- Bottom member of a framed drawer front in a TV cabinet.
- Datum: x = 0 at mid-length; y = 0 at the upper edge, plus downward; z = 0 at the back, against the drawer box.
- Stiles at both ends, 19 thick, with inner edges at x ±214. Each has a groove along that edge, 6.2 wide and 12 deep, centred at z 9.5, which runs out at the lower end.
- A solid panel stands above, its edge 5.7 thick, centred at z 9.5 and reaching 11.3 below y = 0.
- The sill of the drawer opening is at y 46.
- Load: knocks from shoes. The box carries the drawer.
- Seasonal damp and dryness.
- 240 needed a year.

The stiles already have a groove, so the rail uses it: each end has a stub tenon 6 thick and 11.8 long, with 0.2 of play for glue in both directions. That is enough for a frame that only takes knocks, and it saves cutting mortises.

The rail is oak, 19 thick, 428 between shoulders and 44 wide. That leaves 2 mm to the sill, more than the 0.7 mm or so that 44 mm of oak swells and shrinks in a year.

Its upper edge has the same 6.2 x 12 groove as the stiles, made with the same cutter, and the panel keeps 0.7 of room below. The groove runs through the tenons too and takes 12 off their width. The remaining 32 mm is the glued part.

CAD program (CadQuery, mm):

```python
"""Drawer lower rail."""

import cadquery as cq

BOARD = 19
FIT = 0.2  # glue play
TENON_T = 6
GROOVE_W, GROOVE_D = TENON_T + FIT, 12  # for panels and stub tenons
STUB_L = GROOVE_D - FIT
OPENING = 1174
CENTRE_STILE_W = 76
END_STILE_W = 29
DRAWER_OPENING = (OPENING - CENTRE_STILE_W) / 2 - END_STILE_W
DRAWER_GAP, DRAWER_FRAME = 2, 44
DRAWER_FIELD_W = DRAWER_OPENING - 2 * (DRAWER_GAP + DRAWER_FRAME)


def block(length, width, thickness):
    """Block centred on the rail's length and thickness, from its y = 0 edge."""
    return cq.Workplane("XY", origin=(0, 0, BOARD / 2)).box(
        length, width, thickness, centered=(True, False, True)
    )


def frame_rail(length, width):
    return block(length, width, BOARD).union(
        block(length + 2 * STUB_L, width, TENON_T)
    )


rail = frame_rail(DRAWER_FIELD_W, DRAWER_FRAME).cut(
    block(DRAWER_OPENING, GROOVE_D, GROOVE_W)
)

result = rail
```
